A 600 mm ball-screw slide needs its bed, 794 long, bolted to a host machine indoors. From the centreline, mounting face and drive end, the host's M8 bolts come up at ±37 and y = 97, 297, 497 and 697, its 8 mm pins on the centreline at 197 and 597; a rail 42 wide sits 12 up on M4 screws in rows 23 apart, 20 a row at pitch 40, under runners 60 wide. End blocks take M5 at ±51, 16.5 up, and 4 mm pins at ±38, 12 up, plus M5 at ±26, 9.5 up, at the drive end; side covers, inner faces at ±56, hang 2 mm hooks at ±51.9, down to 32.6; the carriage passes 37 up, but 25 up within ±34; M4 screws enter the left side, 14 up, at y = 362, 400 and 554. It bears 70 N m of roll; 50 a year for five years.

Everything but the holes runs the full length, so the bed is an extrusion in aluminium 6063-T6, sawn 2 too long. An extrusion may bow about 1 mm over this length, too much for the rail, and a sawn end is not square enough for an end block. The die therefore leaves 1 mm spare on the floor and shoulders of the rail's seat, and these and both ends are milled to size with the bed bolted down flat by its M8 threads. A solid 116 × 35 bar would lose nearly half its metal, and 250 pieces carry the die.

Ledges 20 high beside the runner channel give the M8 bolts 20 mm of thread. The channel is 62 wide, 1 mm clear of the runners at each side. In its floor the rail's seat has shoulders 2.5 high: the rail lies against the left one, and the right one stands 0.3 clear, so a rail at the edge of its tolerance still goes in. The rail's M4 threads go right through the 12 mm floor.

The walls end at 35, 2 below the carriage. A groove 2.8 wide and 3 deep in each wall top takes the cover's hook with 0.4 at either side. The wall's outer face is at 55.7, which leaves the cover 0.3. Pin holes in the ends are 7 deep, with a small lead-in for pressing.

The host's 8 mm pins stand 400 apart. Two round holes would take up no error in that distance, and the bed might not go down on its pins: on a steel host, 10 degrees of warming alone shifts them 0.05. So only the hole at y = 197 is round, and the one at y = 597 is a slot along the bed, 8.04 wide and 9.04 long, which gives the pin 0.5 either way.

CAD program (CadQuery, mm):

```python
"""X base."""

import cadquery as cq

PITCH = {4: 0.7, 5: 0.8}
LEAD_IN = 0.5
PIN_SLOT_L, PIN_SLOT_PLAY = 1, 0.04  # the second dowel of a pair goes into a slot, this much longer and wider than itself

length = 794
half, foot, sill, groove = 58, 50, 5, 19.5  # base, from outside
floor, ledge, wall_in, wall_top, end_dowel = 12, 20, 43, 35, (38, 12)
end_screw, end_lower = 5, (51, 16.5)
rail_holes = 20

COVER_WALL = 2
COVER_PLAY = 0.3
HOOK_IN, HOOK_W, HOOK_DEPTH = 7.5, 2.8, 3  # the side cover hooks into the base wall
END_DOWEL = (4, 12)  # two set each end block true to the rail, half their length pressed into the base
RAIL_W, RAIL_ROWS, RAIL_PITCH, RAIL_SHOULDER = 42, 23, 40, 2.5
CHANNEL_HALF = 31
SEAT_PLAY = 0.3  # the rail lies against a datum edge at -x of its seat, and the other edge stands this far clear
RAIL_SEAT = (-RAIL_W / 2, RAIL_W / 2 + SEAT_PLAY)
MOUNT_HALF, MOUNT_PITCH, MOUNT_ROWS, MOUNT_DOWEL = 37, 200, 4, 8  # M8 from below, out of the host machine
TIE_BOLT = (26, 9.5)  # two more bolts, at the drive end only
EARTH_Y = 362
SOCKET_FIRST, SOCKET_PITCH, SOCKET_Z = 400, 22, 14
PANEL = ["x encoder", "x power", "y encoder", "swing encoder", "switch", "air", "swing power", "y power"]
END_THREAD = 12  # in the ends of bases and side covers


def tapped(body, plane, at, m, depth):
    """Blind threaded holes, with the tap drill running on below the thread."""
    return (
        body.copyWorkplane(plane)
        .pushPoints(at).hole(m, depth)
        .pushPoints(at).hole(m - PITCH[m], depth + 3 * PITCH[m])
    )


def pair(xz):
    return [(-xz[0], xz[1]), xz]


def base_section():
    wall, hook = half - COVER_WALL - COVER_PLAY, half - HOOK_IN
    shoulder = floor + RAIL_SHOULDER
    right = [
        (foot, 0), (foot, sill), (half, sill), (half, groove), (wall, groove), (wall, wall_top),
        (hook + HOOK_W, wall_top), (hook + HOOK_W, wall_top - HOOK_DEPTH), (hook, wall_top - HOOK_DEPTH), (hook, wall_top),
        (wall_in, wall_top), (wall_in, ledge), (CHANNEL_HALF, ledge), (CHANNEL_HALF, shoulder),
    ]
    rail_seat = [(RAIL_SEAT[1], shoulder), (RAIL_SEAT[1], floor), (RAIL_SEAT[0], floor), (RAIL_SEAT[0], shoulder)]
    return right + rail_seat + [(-x, z) for x, z in reversed(right)]


def socket_y(name):
    return SOCKET_FIRST + PANEL.index(name) * SOCKET_PITCH


def tray_screws():
    """Where two screws hold a sheet tray to the left side; a driver reaches them through the tray's first and last socket holes."""
    return socket_y(PANEL[0]), socket_y(PANEL[-1])


part = cq.Workplane("XZ").polyline(base_section()).close().extrude(-length)

# rail screws, mounting threads and dowels, all through the floor
slot_w = MOUNT_DOWEL + PIN_SLOT_PLAY
part = (
    part.copyWorkplane(cq.Workplane("XY", origin=(0, length / 2, ledge)))
    .rarray(RAIL_ROWS, RAIL_PITCH, 2, rail_holes).hole(4, ledge)
    .rarray(2 * MOUNT_HALF, MOUNT_PITCH, 2, MOUNT_ROWS).hole(8, ledge)
    .pushPoints([(0, -MOUNT_PITCH)]).hole(MOUNT_DOWEL, ledge)
    .pushPoints([(0, MOUNT_PITCH)]).slot2D(PIN_SLOT_L + slot_w, slot_w, 90).cutBlind(-ledge)
)

# both ends
drive_end = cq.Workplane("XZ")
far_end = cq.Workplane(cq.Plane(origin=(0, length, 0), xDir=(-1, 0, 0), normal=(0, 1, 0)))
for end in (drive_end, far_end):
    part = tapped(part, end, pair(end_lower), end_screw, END_THREAD)
    d, pin_l = END_DOWEL
    part = part.copyWorkplane(end).pushPoints(pair(end_dowel)).cskHole(d, d + LEAD_IN, 90, pin_l / 2 + 1)
part = tapped(part, drive_end, pair(TIE_BOLT), 5, END_THREAD)

# left side
left_side = cq.Workplane("ZY", origin=(-half, 0, 0))
part = tapped(part, left_side, [(SOCKET_Z, y) for y in (EARTH_Y, *tray_screws())], 4, 9)

result = part
```
